A paint spray gun's thin aluminium cup stands on a post, and needs a support between them that spreads its load over the sheet; 20,000 a year. The post's top face is a ring 16.9 mm across, with a central land 15.4 mm across and 0.3 mm high, on which a soft ring must be left 0.9 mm below the cup's floor. The cup's underside is flat to a radius of 10 mm and then rises at 27°, with a bend of 3 mm radius between the two; a full cup weighs 9 N with its centre 64 mm above its floor, the gun may be held at any angle, and thinner and damp reach the outside of the joint.

Held sideways, the cup tips on its support with 9 × 64 = 576 N·mm. At the edge of the bare post, 8.45 mm out, that would press 68 N into the thin sheet. A dished washer reaching 18.5 mm out brings it down to 31 N.

The washer follows the cup: flat to 10 mm radius, a 3 mm bend, then 27°. Its thickness is fixed by the seal, 0.3 + 0.9 = 1.2 mm. The 15.6 mm hole centres on the land with 0.1 mm all round.

It is drawn from DC01 steel sheet, which takes the shape easily, and the hole is pierced afterwards so that drawing can't stretch it. Zinc plating protects it from damp; the soft ring inside its hole keeps paint away.

CAD program (FreeCAD, mm):

```python
"""Cup washer."""

from math import atan2, cos, radians, sin, tan

import FreeCAD as App
import Part
from FreeCAD import Vector

CUP_FLAT = 10
CUP_CONE = 27
WASHER_R = 18.5
WASHER_T = 1.2
WASHER_HOLE = 15.6


def dish(thickness, inner, corner, outer):
    """Round sheet metal on one side of a line through corners (radius, z, bend radius)."""
    # The line runs flat from inner to corner, then rises to outer; the metal lies below it.
    r, z, bend = corner
    angle = atan2(outer[1] - z, outer[0] - r)
    bend_start = r - bend * tan(angle / 2)
    dx, dz = sin(angle), -cos(angle)
    under = bend + thickness

    def on_bend(radius, a):
        """Point on a bend arc, at angle a from its lowest point."""
        return Vector(bend_start + radius * sin(a), 0, z + bend - radius * cos(a))

    top = [
        Vector(inner[0], 0, inner[1]),
        on_bend(bend, 0),
        on_bend(bend, angle),
        Vector(outer[0], 0, outer[1]),
    ]
    bottom = [
        Vector(inner[0], 0, z - thickness),
        on_bend(under, 0),
        on_bend(under, angle),
        Vector(outer[0] + thickness * dx, 0, outer[1] + thickness * dz),
    ]

    profile = Part.Wire([
        Part.makeLine(top[0], top[1]),
        Part.Arc(top[1], on_bend(bend, angle / 2), top[2]).toShape(),
        Part.makeLine(top[2], top[3]),
        Part.makeLine(top[3], bottom[3]),
        Part.makeLine(bottom[3], bottom[2]),
        Part.Arc(bottom[2], on_bend(under, angle / 2), bottom[1]).toShape(),
        Part.makeLine(bottom[1], bottom[0]),
        Part.makeLine(bottom[0], top[0]),
    ])
    return Part.Face(profile).revolve(Vector(0, 0, 0), Vector(0, 0, 1), 360)


def cone_z(radius):
    return (radius - CUP_FLAT) * tan(radians(CUP_CONE))


hole = WASHER_HOLE

result = dish(WASHER_T, (hole / 2, 0), (CUP_FLAT, 0, 3), (WASHER_R, cone_z(WASHER_R)))
Part.show(result)
```
